- The grip of a coping saw. The user pulls and pushes the saw with it, and turns it to tighten the blade.
- All lengths run from the front face of the ferrule on its front end.
- Ferrule: a steel cup 20 mm across outside and 19 mm inside, 14 mm long, with a 0.5 mm floor and a 1 mm inner corner radius. It is dimpled 0.7 mm deep at 8.5 mm.
- Nut: a knurled M6 insert, body 10 mm and knurl 10.6 mm across, 18 mm long. It bears on the ferrule's floor.
- The screw reaches in to 29.2 mm.
- Loads: 3 N m of twist, 30 N along the axis, and 30 N across it at 77 mm.
- Hand: at least 90 mm of grip, 25 to 35 mm at the thickest.
- Sweat and damp; a cheap tool; 100,000 a year.

Ash suits a cheap grip. It turns quickly from dowel on an automatic lathe, with the grain along the axis, and varnish keeps out sweat.

The tenon is 19.08 mm, a tight push into the ferrule, with a 1 mm chamfer to clear the cup's inner corner. A ring groove round it takes the dimples at any angle.

The nut's hole is 10 mm across and 19 mm deep, 1 mm deeper than the nut. The knurl carries the twist: 3 N m at 5.3 mm radius over 18 mm of length is about 1 MPa in the wood. At the ring groove 3.5 mm of wood is left outside the knurl. A 7 mm bore runs on to 34 mm, 4.8 mm past the screw.

The grip swells from 21.5 mm at the ferrule to 29.5 mm near the domed end, so the hand doesn't slip off on the pull. It has five ring grooves, 0.6 mm deep. The whole handle ends at 119.5 mm.

The model, in FreeCAD:

```python
"""Handle."""

import math

import FreeCAD as App
import Part
from FreeCAD import Vector

FERRULE_D = 20
FERRULE_L = 14
FERRULE_T = 0.5
DIMPLE_Z = 8.5
DIMPLE_R = 1.5
DIMPLE_DEPTH = 0.7
HANDLE_END, SHOULDER_D = 119.5, 21.5
DOME_R, DOME_ANGLE, SWELL_R, SWELL_ANGLE = 13.5, 75, 50, 17.8
GROOVE_R, GROOVE_DEPTH, GROOVES = 1, 0.6, (29.5, 34.5, 83.5, 89.5, 95.5)
TENON_D, TENON_CHAMFER = FERRULE_D - 2 * FERRULE_T + 0.08, 1  # tight in the ferrule
BORE_D, BORE_END = 7, 34  # clears the screw
SEAT_D, SEAT_L = 10, 19  # drilled for the nut
DIMPLE_X = FERRULE_D / 2 - DIMPLE_DEPTH + DIMPLE_R


def arc_point(center, radius, angle):
    """Point (radius, 0, z) on an arc, at an angle in degrees from the horizontal."""
    a = math.radians(angle)
    return center + Vector(radius * math.cos(a), 0, radius * math.sin(a))


DOME_CENTER = Vector(0, 0, HANDLE_END - DOME_R)
DOME_END = 90 - DOME_ANGLE
SWELL_CENTER = arc_point(DOME_CENTER, DOME_R - SWELL_R, DOME_END)
SWELL_END = DOME_END - SWELL_ANGLE
TAPER_TOP = arc_point(SWELL_CENTER, SWELL_R, SWELL_END)


def grip_radius(z):
    """Radius of the grip at height z, on the swell or the taper."""
    if z > TAPER_TOP.z:
        return SWELL_CENTER.x + math.sqrt(SWELL_R**2 - (z - SWELL_CENTER.z) ** 2)
    t = (z - FERRULE_L) / (TAPER_TOP.z - FERRULE_L)
    return SHOULDER_D / 2 + t * (TAPER_TOP.x - SHOULDER_D / 2)


def disc(x, z, radius):
    """Round face in the XZ plane."""
    circle = Part.Circle(Vector(x, 0, z), Vector(0, 1, 0), radius)
    return Part.Face(Part.Wire(circle.toShape()))


# Outline of the grip: dome, swell and taper, then the tenon and the stepped bore
dome_end = arc_point(DOME_CENTER, DOME_R, DOME_END)
dome = Part.Arc(
    Vector(0, 0, HANDLE_END),
    arc_point(DOME_CENTER, DOME_R, (90 + DOME_END) / 2),
    dome_end,
)
swell = Part.Arc(
    dome_end,
    arc_point(SWELL_CENTER, SWELL_R, (DOME_END + SWELL_END) / 2),
    TAPER_TOP,
)
outline = Part.makePolygon([
    TAPER_TOP,
    Vector(SHOULDER_D / 2, 0, FERRULE_L),
    Vector(TENON_D / 2, 0, FERRULE_L),
    Vector(TENON_D / 2, 0, FERRULE_T + TENON_CHAMFER),
    Vector(TENON_D / 2 - TENON_CHAMFER, 0, FERRULE_T),
    Vector(SEAT_D / 2, 0, FERRULE_T),
    Vector(SEAT_D / 2, 0, FERRULE_T + SEAT_L),
    Vector(BORE_D / 2, 0, FERRULE_T + SEAT_L),
    Vector(BORE_D / 2, 0, BORE_END),
    Vector(0, 0, BORE_END),
    Vector(0, 0, HANDLE_END),
])
section = Part.Face(Part.Wire([dome.toShape(), swell.toShape()] + outline.Edges))

grooves = [disc(grip_radius(z) - GROOVE_DEPTH + GROOVE_R, z, GROOVE_R) for z in GROOVES]
# groove that the ferrule is dimpled into
grooves.append(disc(DIMPLE_X, DIMPLE_Z, DIMPLE_R + FERRULE_T))
section = section.cut(grooves).Faces[0]

result = section.revolve(Vector(0, 0, 0), Vector(0, 0, 1), 360)
Part.show(result)
```
